A robot's wrist hangs from this shaft. A toothed sector in the middle turns it, and it turns a fork whose two ears stand outside the housing.

Positions are measured from the middle, to each side:

- Sector hub: 0 to 7.8 mm, bore 15 mm, fixed by a 5 mm dowel, 24 mm long, across the shaft. The dowel is m6 and its hole in the sector is blind, so for service it is drawn out by an M3 thread in its end.
- Composite bushes, 15 mm bore, in the housing: 14 to 26 mm.
- Fork ears: 26 to 35 mm, bore 15 mm, each fixed by a 5 mm spring pin at 30.5 mm.

Loads and use:

- The sector pushes sideways with 1,180 N and turns with 24.8 N m, in both directions, several times a minute.
- The shaft goes in from one side after sector and fork are in place, must stop at the right depth, and must be drawn out by hand for service.

The product needs 40 a year. Air is damp at times.

The shaft must pass through both ears, both bushes and the sector, so it has one diameter over its 70 mm: 14.97 mm, a running fit in the bushes. A shoulder 18 mm across meets the outer face of one ear and sets the depth. Beyond it a stepped knob, 39 mm long and up to 24 mm across, gives a hold for drawing the shaft out.

The middle pin hole is the weak section. Between bush centres 40 mm apart, 1,180 N gives 11.8 N m; with the hole taken off, the section modulus is about 143 mm³, so 82 MPa. The dowel presses its hole with up to 6 × 24,800 / (5 × 224) = 133 MPa, and reverses each time.

Quenched and tempered 42CrMo4 bar stands that without the holes beating out. It is turned as bought, so no later hardening can bend it.

The middle hole is 5 H7, the usual seat for an m6 dowel. A hole of 4.98 mm would be too tight: an m6 dowel is at least 0.024 mm thicker, so the hole would grip it with some 450 MPa, and drawing it would take about 0.1 × 450 × π × 5 × 15 = 10,600 N; even the strongest M3 screw breaks at about 6,000 N. In H7 the fit runs from 0.012 mm of grip to 0.008 mm of play, so at assembly a dowel is picked that goes in under light taps: it has no play, and an M3 screw can draw it. The outer two are 5 mm for the spring pins. A phosphate coat holds oil against rust.

The model, in CadQuery:

```python
"""Pivot shaft."""

import cadquery as cq

HOUSING = (50, 50, 163)
PLAY = 0.05
SHAFT_D, CROSS_PIN, SPRING_PIN = 15, (5, 24), (5, 24)
SHAFT_PLAY = 0.03  # the phosphated shaft is f7, for ISO 3547 wrapped bushes
PIVOT_BUSH = (17, 12, 23, 1)  # outside, length, flange, flange thickness
SHAFT_KNOB = [(18, 11), (24, 12), (19, 16)]
YOKE = (70, 70, 10)
EAR_IN = HOUSING[1] / 2 + PIVOT_BUSH[3] + PLAY
EAR_Y = (EAR_IN + YOKE[1] / 2) / 2

shaft = cq.Workplane("XY").circle((SHAFT_D - SHAFT_PLAY) / 2).extrude(YOKE[1] / 2, both=True)
for d, length in SHAFT_KNOB:
    shaft = shaft.faces(">Z").workplane().circle(d / 2).extrude(length)
shaft = shaft.faces("<Z or >Z").edges().chamfer(1)

cross_pin = (
    cq.Workplane("YZ")
    .circle(CROSS_PIN[0] / 2)  # H7, so that the m6 dowel can be drawn
    .extrude(CROSS_PIN[1] / 2, both=True)
)
spring_pins = (
    cq.Workplane("YZ")
    .pushPoints([(0, -EAR_Y), (0, EAR_Y)])
    .circle(SPRING_PIN[0] / 2)
    .extrude(SPRING_PIN[1] / 2, both=True)
)

result = shaft.cut(cross_pin).cut(spring_pins)
```
